- Function: centres the upper end of a wire spool on its upright shaft, and comes off at every spool change.
- Datum: the spool's top face, heights upward.
- Spool: its mouth is a cone, 70 mm across at the face and 60 mm at 10 mm depth.
- Shaft: a plain stem of 39.95 mm diameter, which passes right through.
- Spring: 56 mm outside and 46 mm inside. It must rest at +10 mm, where it presses down with 480 N.
- Room: a sleeve round the spring, 68 mm across, ends at +16 mm.
- Loads: the spring's force, and the wire's pull of up to 30 N across the shaft. All of it turns together at up to 2,790 rpm.
- Spools vary a little in height, and must still be held without play.
- Make 80 a year, two for each saw.

A sliding cone under a spring centres the spool whatever its exact height, so that is the shape. It is turned from tempered 42CrMo4 bar, which resists dents from repeated spool changes, and is oiled. Cone and bore are cut in one chucking, so they run true to each other.

- **Cone:** from 61 to 72 mm over 11 mm, the same taper as the spool's mouth (26.6° to the axis). It reaches 9 mm into the 10 mm seat.
- **Hold:** without friction, 480 N / tan 26.6° = 960 N across the shaft would be needed to push the cone up. The wire pulls with 30 N.
- **Collar:** 84 mm across, with its underside 2 mm above the spool, so only the cone touches. Its top at +10 mm is the spring's seat.
- **Bore:** 40 mm, with 0.05 mm of play on the stem. It guides over 18 mm and still slides off by hand.

The part in CadQuery (millimetres):

```python
"""Cone cover."""

import cadquery as cq

SPOOL_SEAT = 45
SPOOL_FLANGE_T = 15
WINDING = 180
SPOOL_CONE = 70
STEM_D = 40
SPOOL_TOP = SPOOL_SEAT + 2 * SPOOL_FLANGE_T + WINDING


SPRING_SEAT = SPOOL_TOP + 10


def make_cone_cover():
    return (
        cq.Workplane("XZ")
        .polyline([
            (STEM_D / 2, -9),
            ((SPOOL_CONE - 9) / 2, -9),
            ((SPOOL_CONE + 2) / 2, 2),
            (84 / 2, 2),
            (84 / 2, SPRING_SEAT - SPOOL_TOP),
            (STEM_D / 2, SPRING_SEAT - SPOOL_TOP),
        ])
        .close()
        .revolve(360, (0, 0, 0), (0, 1, 0))
        # the square corners, at both ends of the bore and of the rim
        .faces("%CYLINDER")
        .edges("%CIRCLE")
        .chamfer(0.5)
    )


result = make_cone_cover()
```
